- Chamber floor of a DNA extraction machine. Two deep-well plates stand on it, centred at x ±79, y 107, z 72.
- Datum: middle of its front edge, at the height of the base's top face.
- Base: 4.5 mm holes at x ±170, y 84 and 154, screwed from below. The base begins at y 16.
- Heater strips, 7.5 x 74, rise through it 4.5 and 49.5 either side of each plate's centre and shift 0.6 sideways. A 124 x 88 rubber diaphragm bonds underneath.
- Plate corner blocks: M3 screws from above, 48.55 before and behind each plate's centre, at 57.15 and 73.15 outboard in front and inboard behind.
- Chamber walls: 370 apart, rear wall at y 168; M3 screws from outside at y 69 and 139, z 58.
- Plates also fit turned round, so the rear left corner needs a lasting mark.
- Each plate is pressed in with about 16 N.
- Spills, 70% ethanol, UV.
- 300 a year.

The floor and its supports are one folded piece of 2 mm stainless 304, laser cut and passivated. It takes ethanol and UV, and there is no welded joint to clean.

- **Legs:** the sides fold down 72 mm to the base, then inward as 22 mm feet over the base's holes. Inside bend radii are 2 mm.
- **Front:** the first 44 mm is a flat apron without legs. Legs right up to the edge would have no base under their first 16 mm. Notches 2.5 mm wide part it from the bends.
- **Heater openings:** 9.5 x 76 mm, 1 mm clear all round, so a strip that shifts 0.6 mm still runs free. The two middle strips share one 18.5 mm opening, since two of 9.5 mm at 9 mm pitch would overlap.
- **Fixings:** holes of 5.4 and 4.2 mm take pressed-in M4 and M3 nuts, as nobody can hold a loose nut under the deck. They must be the hardened stainless kind made for stainless sheet, since ordinary ones are too soft to bite into 304.
- **Rear edge:** 0.6 mm short of the wall.
- **Mark:** a triangle engraved 0.3 mm deep at each plate's rear left corner, which wiping can't remove.

CAD program (build123d, mm):

```python
"""Deck. The brief's datum is at (0, 16, 16) here: y and z are 16 more than in the brief."""

from build123d import *

def grid(dx, dy, x=0, y=0):
    return [(x + i * dx / 2, y + j * dy / 2) for i in (-1, 1) for j in (-1, 1)]


def row(count, pitch, middle=0):
    return [middle + (k - (count - 1) / 2) * pitch for k in range(count)]


SIDES = (-1, 1)
CLINCH = {3: (4.2, 6.3, 1.5), 4: (5.4, 7.9, 2)}  # self-clinching nuts: hole, body and height
FOOT_H = 10
BASE_T = 6
FLOOR = FOOT_H + BASE_T
CHAMBER_W = 370
DECK_Z = 88
DECK_T = 2
DECK_FRONT = 16
WALL_Y = 184
LEG_FRONT, LEG_FOOT = 60, 22
DECK_SCREWS, LINER_SCREWS = grid(340, 70, 0, 135), [(y, 74) for y in (85, 155)]
PITCH, SEATS, SEAT_Y = 9, row(2, 158), 123
WELL_X = row(12, PITCH)
NEST_L = 128.3
NEST_W = 86.1
GUIDE_HOLES = [(-9, -5.5), (7, -5.5)]
A1_MARK, MARK_DEPTH = [(-63, 42), (-63, 35), (-56, 42)], 0.3  # shows where the plate's cut corner goes
HEATED = [WELL_X[k] for k in (0, 5, 6, 11)]  # lysis and elution columns
HEATER_W = 7.5
HEATER_L = 74


def at(points, z=0, on=Location()):
    return [on * Pos(x, y, z) for x, y in points]


def under(points, z=0, on=Location()):
    return [place * FLIP for place in at(points, z, on)]


def facing(way, points):
    return [Location(Plane(point, z_dir=way)) for point in points]


FLIP = Rot(180, 0, 0)
GUIDES = [(s, Location((x + s * end * NEST_L / 2, SEAT_Y - end * NEST_W / 2, DECK_Z), 90 - 90 * end)) for s, x in zip(SIDES, SEATS) for end in (1, -1)]
CORNER_SEATS = [p for s, place in GUIDES for p in at([(-s * x, y) for x, y in GUIDE_HOLES], 0, place)]
LINER_SEATS = [p for s in SIDES for p in facing((s, 0, 0), [(s * CHAMBER_W / 2, y, z) for y, z in LINER_SCREWS])]
HIGH = (Align.CENTER, Align.CENTER, Align.MAX)
CUT = Mode.SUBTRACT


def block(x, y, z, mode=Mode.ADD):
    """A box; each size is a pair of limits, or a width about the middle."""
    spans = [s if isinstance(s, tuple) else (-s / 2, s / 2) for s in (x, y, z)]
    with Locations(tuple(sum(s) / 2 for s in spans)):
        Box(*(abs(b - a) for a, b in spans), mode=mode)


def panel(width, low, top, radius, mode=Mode.ADD):
    with Locations((0, (low + top) / 2)):
        RectangleRounded(width, top - low, radius, mode=mode)


def bore(places, d, depth, mode=CUT):
    with Locations(*places):
        Cylinder(d / 2, depth, align=HIGH, mode=mode)


back = WALL_Y - 0.6
with BuildPart() as deck:
    with BuildSketch(Plane.XZ.offset(-back)):
        panel(CHAMBER_W, FLOOR, DECK_Z, 2 * DECK_T)
        panel(CHAMBER_W - 2 * DECK_T, FLOOR + DECK_T, DECK_Z - DECK_T, DECK_T, CUT)
        Rectangle(CHAMBER_W - 2 * LEG_FOOT, DECK_Z, mode=CUT)
    extrude(amount=back - LEG_FRONT)
    block(CHAMBER_W - 10, (DECK_FRONT, LEG_FRONT), (DECK_Z - DECK_T, DECK_Z))
    block(CHAMBER_W, (DECK_FRONT, LEG_FRONT - 2.5), (DECK_Z - DECK_T, DECK_Z))  # apron, parted from the legs by bend reliefs
    with BuildSketch(Plane.XY.offset(DECK_Z)):
        with Locations(*[(x + dx, SEAT_Y) for x in SEATS for dx in HEATED[::3]]):
            RectangleRounded(HEATER_W + 2, HEATER_L + 2, 1)
        with Locations(*[(x, SEAT_Y) for x in SEATS]):
            RectangleRounded(PITCH + HEATER_W + 2, HEATER_L + 2, 1)
    extrude(amount=-DECK_T, mode=CUT)
    with BuildSketch(*at([(x, SEAT_Y) for x in SEATS], DECK_Z)):
        Polygon(*A1_MARK, align=None)
        offset(amount=-MARK_DEPTH, mode=CUT)
    extrude(amount=-MARK_DEPTH, mode=CUT)
    bore(under(DECK_SCREWS, FLOOR), CLINCH[4][0], DECK_T)
    bore(LINER_SEATS + CORNER_SEATS, CLINCH[3][0], DECK_T)

result = deck.part
```
